A soft reactor vessel has its outlet tube at the top, and an elastic strap crosses there. This part keeps the strap centred on the vessel and the tube upright where it leaves.

- Strap: silicone, 2 mm thick, with a 5.5 mm hole.
- Vessel top under it: silicone, with a socket 5.5 mm across and 4 mm deep. When pressed together, strap and vessel give way by 0.9 mm in all.
- Tube: 1.6 mm outside, pushed down through this part into a port below the socket, which seals it. The tube bends away just above.
- It must stay put when the tube is tugged, yet come out by hand for cleaning.
- No copper alloy, since drops may run down the tube.
- Up to 12 mm may stand above the strap. 20 a year.

The port below does the sealing, so this is a guide and a button. I turn it from black acetal rod in one chucking; there is no copper in it, and it drills cleanly for the long 1.7 mm bore that lets the 1.6 mm tube slide. A small countersink at the top helps to thread the tube.

The stem is 5.9 mm thick in 5.5 mm holes, with a barb of 6.5 mm near its tip. Silicone closes behind the barb but lets go under a firm pull. Its length is 5.1 mm: 2 of strap plus 4 of socket, less the 0.9 that they give way, so it reaches the socket's floor just as the foot presses on the strap.

The 8.8 mm foot covers the hole's edge. Above it a 6.7 mm waist under an 8.2 mm rim gives the fingers a hold. The top is conical, 8.3 mm over the strap.

CAD program (FreeCAD, mm):

```python
"""Top fitting."""

import math

import FreeCAD as App
import Part
from FreeCAD import Vector

MOUTH_D = 2.2
SOCKET_D, SOCKET_DEPTH = 5.5, 4
STRAP_T = 2
STRAP_PRESS = 0.4  # the fitting sinks this far into it
CROWN_PRESS = 0.5  # and the vessel's top gives this much under it
FITTING_FOOT_D, FITTING_RIM_D, FITTING_WAIST_D, FITTING_TIP_D = 8.8, 8.2, 6.7, 2.8
FITTING_BEAD, FITTING_BLEND = 1.2, 0.6
FITTING_RIM_Z, FITTING_H = 5, 8.3
FITTING_BORE = 1.7  # guides the outlet tube to the port below the socket, which seals it
STEM_GRIP, BARB_H, BARB_L, BARB_BACK = 0.4, 0.3, 1.5, 0.8  # the stem is tight in strap and socket, with a barb at its tip
STEM_L = STRAP_T + SOCKET_DEPTH - STRAP_PRESS - CROWN_PRESS


def circles_meet(a, radius_a, b, radius_b):
    """Where two circles in XZ cross, on the left of the way from a to b."""
    way = b - a
    length = way.Length
    along = (radius_a**2 - radius_b**2 + length**2) / (2 * length)
    aside = math.sqrt(radius_a**2 - along**2)
    return a + way * (along / length) + Vector(-way.z, 0, way.x) * (aside / length)


def blend_arc(start, centre, corner, end):
    """The fillet arc that rounds a corner of the section."""
    middle = centre + (corner - centre).normalize() * FITTING_BLEND
    return Part.Arc(start, middle, end).toShape()


def fitting_section():
    foot, rim, waist = FITTING_FOOT_D / 2, FITTING_RIM_D / 2, FITTING_WAIST_D / 2
    stem, bead = (SOCKET_D + STEM_GRIP) / 2, FITTING_BEAD / 2
    bore, mouth = FITTING_BORE / 2, MOUTH_D / 2

    # sharp corners between the beads, the neck and the top cone
    neck_low = Vector(foot - bead, 0, FITTING_BEAD)
    neck_mid = Vector(waist, 0, (FITTING_BEAD + FITTING_RIM_Z) / 2)
    neck_high = Vector(rim - bead, 0, FITTING_RIM_Z)
    shoulder = Vector(rim - bead, 0, FITTING_RIM_Z + FITTING_BEAD)
    tip = Vector(FITTING_TIP_D / 2, 0, FITTING_H)

    foot_centre = Vector(foot - bead, 0, bead)
    rim_centre = Vector(rim - bead, 0, FITTING_RIM_Z + bead)
    neck = Part.Circle(neck_low, neck_mid, neck_high)
    neck_centre, neck_r = neck.Center, neck.Radius

    # fillet centres
    reach = bead + FITTING_BLEND
    low = circles_meet(foot_centre, reach, neck_centre, neck_r - FITTING_BLEND)
    high = circles_meet(neck_centre, neck_r - FITTING_BLEND, rim_centre, reach)
    slope = (tip - shoulder).normalize()
    normal = Vector(slope.z, 0, -slope.x)
    to_rim = rim_centre - shoulder
    along = to_rim.dot(slope) + math.sqrt(reach**2 - (FITTING_BLEND - to_rim.dot(normal))**2)
    top = shoulder + slope * along + normal * FITTING_BLEND

    # where the fillets touch their neighbours
    foot_end = foot_centre + (low - foot_centre) * (bead / reach)
    neck_start = neck_centre + (low - neck_centre) * (neck_r / (neck_r - FITTING_BLEND))
    neck_end = neck_centre + (high - neck_centre) * (neck_r / (neck_r - FITTING_BLEND))
    rim_start = rim_centre + (high - rim_centre) * (bead / reach)
    rim_end = rim_centre + (top - rim_centre) * (bead / reach)
    cone_start = top - normal * FITTING_BLEND

    core = Part.makePolygon([
        cone_start,
        tip,
        Vector(mouth, 0, FITTING_H),
        Vector(bore, 0, FITTING_H - (mouth - bore)),  # 90 degree countersink
        Vector(bore, 0, -STEM_L),
        Vector(stem - BARB_H, 0, -STEM_L),
        Vector(stem + BARB_H, 0, BARB_L - STEM_L),
        Vector(stem, 0, BARB_L + BARB_BACK - STEM_L),
        Vector(stem, 0, 0),
        Vector(foot - bead, 0, 0),
    ])
    outline = core.Edges + [
        Part.Arc(Vector(foot - bead, 0, 0), Vector(foot, 0, bead), foot_end).toShape(),
        blend_arc(foot_end, low, neck_low, neck_start),
        Part.Arc(neck_start, neck_mid, neck_end).toShape(),
        blend_arc(neck_end, high, neck_high, rim_start),
        Part.Arc(rim_start, Vector(rim, 0, FITTING_RIM_Z + bead), rim_end).toShape(),
        blend_arc(rim_end, top, shoulder, cone_start),
    ]
    return Part.Face(Part.Wire(outline))


result = fitting_section().revolve(Vector(0, 0, 0), Vector(0, 0, 1), 360)
Part.show(result)
```
